Holds the pilot's camera in the nose of a racing quadcopter. Datum: top of the base plate, midway between two posts; x forward, z up, mm.

- Posts: hexagonal, 5 mm across flats, at y = ±15.5. They stand on arms 5 mm thick, which begin 12 mm from the centreline.
- The base plate is solid from x = -8.5 to 4.
- A deck lies above at z = 29.5. It is solid over x = -20 to -5 where y is ±8 to ±13.
- Camera: 19 mm wide and high, M2 threads in both sides, pivot at x = -8.5, z = 16. Its body reaches 6 mm behind the pivot and 3 mm ahead. The lens barrel is 11 mm across and reaches 15 mm ahead of the pivot.
- The tilt is set at the field and must then hold. Here it must stop at 15 degrees upward; the deck stops it at the top, at 50 degrees.
- Frontal crashes are common.
- 300 a year, fitted before the deck goes on.

Everything this piece touches lies in a different direction, so I print it in PA12 powder as one piece.

Two collars slide down over the posts. Their 5.5 mm bores are smaller than the hexagon's 5.8 mm corners, and a 0.8 mm slit lets each spring open by hand. No screws are needed: two legs stand on the base plate and two horns end 0.3 mm under the deck, so the mount can rise no further than that.

Cheeks 3 mm thick stand 19 mm apart. The M2 screws draw them against the camera, and that friction holds the tilt.

A bridge 3.5 mm thick joins the collars ahead of the camera and stiffens the mount against a frontal hit. A cradle cut into it at 15 degrees is the lower stop: there its floor lies 0.05 mm under the barrel. It is 11.6 mm wide for the barrel's 11 mm, because the print scatters by up to 0.3 mm. A cradle of 11.1 mm could come out at 10.8 mm and catch the barrel's flanks at about 29 degrees, and the camera wouldn't come down freely to 15. This one is still 11.3 mm wide at its narrowest.

The model, in build123d:

```python
"""Camera mount. Two collars on the front posts, a bridge whose cradle stops the lens at its lowest tilt, and two cheeks, shut in between base plate and deck.

The model's origin lies 49.5 mm behind the brief's datum and 8.5 mm above it. The levels among the constants (BASE_Z to DECK_Z, MOUNT_Z and the camera's) count from under the battery strap, 35 mm below the datum.
"""

from build123d import *

LOW = (Align.CENTER, Align.CENTER, Align.MIN)
SIDES = (1, -1)  # left, right
M2_CLEAR = 2.2
STRAP_T = 1
BATTERY_H = 28
BASE_T = 2
ARM_T = 5
PLATE_T = 1.5
PAD_T = 4  # rubber pad between the battery and the base plate
POST_L = 23
BASE_Z = STRAP_T + BATTERY_H + PAD_T
ARM_Z = BASE_Z + BASE_T
ARM_TOP = ARM_Z + ARM_T
MID_TOP = ARM_TOP + PLATE_T
DECK_Z = MID_TOP + POST_L
FRONT_POST = (49.5, 15.5)
CAMERA_AT = (41, 0, ARM_TOP + 11)
CAMERA_W = 19
LENS_D, LENS_TO = 11, 15
TILT_LOW = 15
CHEEK_T, CHEEK_R, COLLAR_R = 3, 5, 4.3
MOUNT_Z, MOUNT_H, BRIDGE_X, BRIDGE_T, BRIDGE_H = ARM_TOP + 3.5, 8.5, 50.5, 3.5, 11.5
LEG_X, LEG_L, LEG_T, HORN_X, HORN_L = 45, 4, 2, 37.5, 4  # stand the mount on the base plate and under the deck
PRINT_PLAY = 0.3  # the most that the print scatters
COLLAR_BORE, COLLAR_SLIT, SLIT_HEADING = 5.5, 0.8, 150


def both(points):
    """The left half and its mirror image, in order round the outline."""
    return [*points, *[(x, -y, *rest) for x, y, *rest in reversed(points)]]


def rounded(corners, radius=0):
    """A face through corners (x, y), each with its own radius or the common one."""
    with BuildSketch(mode=Mode.PRIVATE) as sketch:
        Polygon(*[c[:2] for c in corners], align=None)
        for x, y, *own in corners:
            if r := own[0] if own else radius:
                fillet(sketch.vertices().sort_by_distance((x, y, 0))[0], r)
    return sketch.sketch


def collar_bores(post, height):
    """Bores of both collars, each with a lead-in and a slit toward the tail."""
    with BuildPart(mode=Mode.PRIVATE) as bores:
        with BuildSketch():
            with Locations(post):
                Circle(COLLAR_BORE / 2)
                with PolarLocations(COLLAR_R / 2, 1, SLIT_HEADING):
                    Rectangle(COLLAR_R + 0.2, COLLAR_SLIT)
        extrude(amount=height)
        with Locations(post):
            Cone(COLLAR_BORE / 2 + 0.5, COLLAR_BORE / 2 - 0.3, 1.6, align=LOW)
        mirror(about=Plane.XZ)
    return bores.part


pivot_x, pivot_z = CAMERA_AT[0], CAMERA_AT[2] - MOUNT_Z
with BuildPart() as part:
    with BuildSketch():
        with Locations(*both([FRONT_POST])):
            Circle(COLLAR_R)
        with Locations((FRONT_POST[0] - COLLAR_R / 2, 0)), GridLocations(0, 2 * FRONT_POST[1] - COLLAR_R, 1, 2):
            Rectangle(COLLAR_R, COLLAR_R)  # webs from the collars to the cheeks
        with Locations((BRIDGE_X + BRIDGE_T / 2, 0)):
            Rectangle(BRIDGE_T, 2 * FRONT_POST[1])
    extrude(amount=MOUNT_H)
    with BuildSketch(Plane.YZ.offset(BRIDGE_X)):
        outer = CAMERA_W / 2 + CHEEK_T
        add(rounded([(outer, 0), (outer, BRIDGE_H, 2.4), (-outer, BRIDGE_H, 2.4), (-outer, 0)]))
    extrude(amount=BRIDGE_T)
    for side in SIDES:
        with BuildSketch(Plane.XZ.offset(-side * (CAMERA_W + CHEEK_T) / 2)):
            back = pivot_x - CHEEK_R - 1.5
            add(rounded([(BRIDGE_X, 0), (BRIDGE_X, BRIDGE_H - 2.4), (pivot_x + 3, pivot_z + CHEEK_R, 4), (back, pivot_z + CHEEK_R, 4), (back, pivot_z - CHEEK_R, 4), (pivot_x + 3, pivot_z - CHEEK_R, 4), (BRIDGE_X - 3.5, 0)]))
        extrude(amount=CHEEK_T / 2, both=True)
    with Locations(*both([(LEG_X + LEG_L / 2, (CAMERA_W + LEG_T) / 2, ARM_Z - MOUNT_Z)])):
        Box(LEG_L, LEG_T, MOUNT_Z - ARM_Z + pivot_z - CHEEK_R, align=LOW)
    with Locations(*both([(HORN_X, (CAMERA_W + CHEEK_T) / 2, pivot_z)])):
        Box(HORN_L, CHEEK_T, DECK_Z - PRINT_PLAY - CAMERA_AT[2], align=LOW)
    add(collar_bores(FRONT_POST, BRIDGE_H), mode=Mode.SUBTRACT)
    with Locations((pivot_x, 0, pivot_z)):
        Cylinder(M2_CLEAR / 2, CAMERA_W + 2 * CHEEK_T, rotation=(90, 0, 0), mode=Mode.SUBTRACT)
    with BuildSketch(Plane(Location((pivot_x, 0, pivot_z), (0, 90 - TILT_LOW, 0)))):
        with Locations((0.05 - PRINT_PLAY - LENS_D / 2, 0)):  # keeps the floor 0.05 under the barrel
            SlotCenterToCenter(LENS_D, LENS_D + 2 * PRINT_PLAY)  # a narrow print still clears the barrel's flanks
    extrude(amount=LENS_TO + 5, mode=Mode.SUBTRACT)

result = part.part
```
